When a drone's folding arm is locked, this ring on its 30 mm carbon tube is what a screwed cap pulls against the bracket. Take the bracket's end face as datum, with distances outward: the face is a ring of 31 mm bore, open at the bottom, and the ring must sit flat on it. The cap's thread has a 36.9 mm bore and must pass over the ring; from 9.3 to 18.2 mm the cap narrows from 36.9 to 30.4 mm in a cone at 20° to the axis. A 3 mm pin, 5 mm out and ending 17.4 mm from the axis, must be held tight here as it passes into the tube. Full thrust turns the arm up about its hinge with 60 N m, which presses the ring's top edge on the face with about 1.7 kN. It lives outdoors; make 3,000 a year.

Bore, cone and end face must run true to each other, or the locked arm would point off line. I therefore turn all three in one chucking, from 6061-T6.

The outside is 36.4 mm, which clears the cap's thread by 0.25 mm a side and leaves a 2.7 mm wide seat on the bracket's face. The last 6 mm narrow to 32 mm at the cap's own 20°, so tightening the cap both centres the ring and presses it home.

The bore is 30.2 mm, for 0.1 mm of glue all round. At 16 mm long it bonds over π × 30 × 16 = 1,500 mm², so 1.7 kN makes about 1.1 MPa in shear.

The pin's hole is reamed to 2.98 mm for a press fit. The pin ends 0.8 mm below the surface, where the cap can't catch it.

The part in CadQuery (millimetres):

```python
"""Arm collar. Bonded and pinned on the tube. The cap's cone centres it and draws its face tight on the connector's stub"""

from math import radians, tan
import cadquery as cq

STUB_L = 16
COLLAR_D, COLLAR_BORE, COLLAR_L, COLLAR_TIP_D, CONE = 36.4, 30.2, 16, 32, 20
PIN_SEAT = 2.98
ROOT_PIN_AT = 21


def slope(angle):
    return tan(radians(angle))


def turned(profile):
    """A half section (radius, height), revolved about Z."""
    return cq.Workplane("XZ").polyline(profile).close().revolve(360, (0, 0, 0), (0, 1, 0))


def pin_hole(d, along):
    """In a ring that is built about the arm's axis as its z: the hole for a pin, toward the arm's top."""
    return cq.Workplane("YZ").moveTo(0, along).circle(d / 2).extrude(-COLLAR_D)


def on_cone(d):
    """How far from its face the collar's cone has this diameter."""
    return COLLAR_L - (d - COLLAR_TIP_D) / 2 / slope(CONE)


def collar_profile():
    return [(COLLAR_D / 2, 0), (COLLAR_D / 2, on_cone(COLLAR_D)), (COLLAR_TIP_D / 2, COLLAR_L)]


collar = turned([(COLLAR_BORE / 2, 0), *collar_profile(), (COLLAR_BORE / 2, COLLAR_L)])
collar = collar.cut(pin_hole(PIN_SEAT, ROOT_PIN_AT - STUB_L))

result = collar
```
